This small gear sits on the servo motor that turns a robot's waist. It drives a 112-tooth wheel of module 2 (20°) at a quarter of its own speed, on a 140 mm centre distance.

All depths are below the motor's flange face. The shaft is 22 mm thick with a 6 x 6 x 25 mm key; its collar ends at 8 mm and its tip, tapped M8, at 42 mm. The wheel's teeth lie between 15 and 33 mm. From 36 mm down, the gear turns in a pocket 66 mm across, whose bottom is at 55 mm. Peak torque is 26 N m, reversing, at up to 2,800 rpm in grease. Yearly need: 200.

A quarter of 112 is 28 teeth, 60 mm over the tips, so 3 mm stay free in the pocket. The tooth force is 26 / 0.028 = 930 N. On the 18 mm that mesh, this gives about 75 MPa at the root, modest for case-hardened 16MnCr5, which I choose for wear.

The teeth run the full 34.5 mm although the wheel covers only 18. That way the hob passes straight through and the blank needs no shoulder.

The gear seats on the shaft's collar and ends at 42.5 mm, half a millimetre past the shaft. A washer and M8 screw therefore clamp the gear, not the shaft. They take 11 mm more and stop 1.5 mm above the pocket's bottom. The broached keyway leaves 11.7 mm of steel under the tooth roots.

The part in CadQuery (millimetres):

```python
"""Waist pinion."""

import math
import cadquery as cq

WAIST_MODULE = 2
WAIST_TEETH = (28, 112)
SHOULDER_MOTOR = dict(frame=130, pilot=110, circle=145, screw=8, flange=14, body=160, cap=(72, 30), shaft=(22, 42), collar=8, key=(6, 6, 25), end=8, plugs=(113, 90), outlet=(-1, 0, 0))
WAIST_MOTOR = SHOULDER_MOTOR | dict(outlet=(1, 0, 0))
BACKLASH = 0.05


def polar(r, angle):
    return (r * math.cos(math.radians(angle)), r * math.sin(math.radians(angle)))


def teeth(plane, module, count):
    """Involute teeth of 20 degrees, one of them on +x."""
    pitch, base = module * count / 2, module * count / 2 * math.cos(math.radians(20))
    root, top = pitch - 1.25 * module, pitch + module
    involute = lambda r: math.tan(math.acos(base / r)) - math.acos(base / r)
    half = lambda r: math.degrees((math.pi / 2 - BACKLASH) / count + involute(pitch) - involute(max(r, base)))
    radii = [root, (root + top) / 2, top]
    outline = plane.moveTo(*polar(root, -half(root)))
    for k in range(count):
        a = 360 * k / count
        rise, fall = [polar(r, a - half(r)) for r in radii], [polar(r, a + half(r)) for r in radii[::-1]]
        if k > 0:
            outline = outline.lineTo(*rise[0])
        outline = outline.threePointArc(rise[1], rise[2]).lineTo(*fall[0]).threePointArc(fall[1], fall[2])
    return outline.close()


def pinion(module, count, motor):
    """In the motor's coordinates: it seats on the shaft's collar."""
    (d, length), top = motor["shaft"], -motor["collar"]
    end = -length - 0.5
    keyway = (  # DIN 6885
        cq.Workplane("XY", origin=(0, 0, -length - 1))
        .box(d / 2 + 2.8, 6, length + 1, centered=(False, True, False))
    )
    return (
        teeth(cq.Workplane("XY", origin=(0, 0, end)), module, count)
        .extrude(top - end)
        .faces(">Z").workplane().hole(d)
        .edges(cq.selectors.NearestToPointSelector((0, 0, top))).chamfer(0.5)
        .cut(keyway)
    )


result = pinion(WAIST_MODULE, WAIST_TEETH[0], WAIST_MOTOR)
```
